In the robot's wrist, a small upright shaft runs in a 608 bearing, 22 across, whose outer ring lies flush in the housing's underside. Keep that ring from dropping out. The bevel gears push it down with about 65 N at peak torque, and 240 N if the tool snags.

Measured from the shaft's axis, two M3 threads sit 14.5 to each side. The pocket round the bearing is 39 wide and ends 12 away on the outer side, with 8 mm corners. On the inner side a seal begins 14.5 away. Just below, a pinion 18.6 across its teeth is already pinned to the shaft when your part goes on. Its teeth start 2.5 under the housing face. The space is greased. We build 600 robots a year, with one of these in each.

The part must pass over an 18.6 pinion and still catch a 22 bearing ring. That fixes the hole at 19: 0.2 free round the teeth, and a 1.5 lap on the ring.

A flat plate 2 thick fits in the 2.5 mm above the pinion and leaves 0.5. It is laser-cut DC01, zinc plated.

The outline is 38 by 23 with 8 mm corners, 0.5 inside the pocket at the sides and outer end. It stays 3 mm from the seal. At the narrowest place 2 mm of metal remains beside the hole.

Two 3.4 holes at ±14.5 take M3 screws in line with the shaft. Each then carries half of the 240 N, and their heads stand clear of the pinion.

The part in FreeCAD (millimetres):

```python
"""Bearing retainer."""

import math
import FreeCAD as App
import Part
from FreeCAD import Vector

CLEAR = {3: 3.4, 4: 4.5, 5: 5.5, 6: 6.6, 8: 9, 10: 11, 12: 13.5}


def polar(radius, angle):
    return radius * math.cos(math.radians(angle)), radius * math.sin(math.radians(angle))


def circle(pcd, count, start=0):
    return [polar(pcd / 2, start + 360 * k / count) for k in range(count)]


RETAINER_HOLES = circle(29, 2)
RETAINER_T = 2

sheet = Part.makeBox(38, 23, RETAINER_T, Vector(-19, -11.5, 0))
corners = [e for e in sheet.Edges if e.BoundBox.ZLength > RETAINER_T / 2]
sheet = sheet.makeFillet(8, corners)

holes = [(0, 0, 19), *((x, y, CLEAR[3]) for x, y in RETAINER_HOLES)]
for x, y, d in holes:
    sheet = sheet.cut(Part.makeCylinder(d / 2, RETAINER_T + 2, Vector(x, y, -1)))

result = sheet
Part.show(result)
```
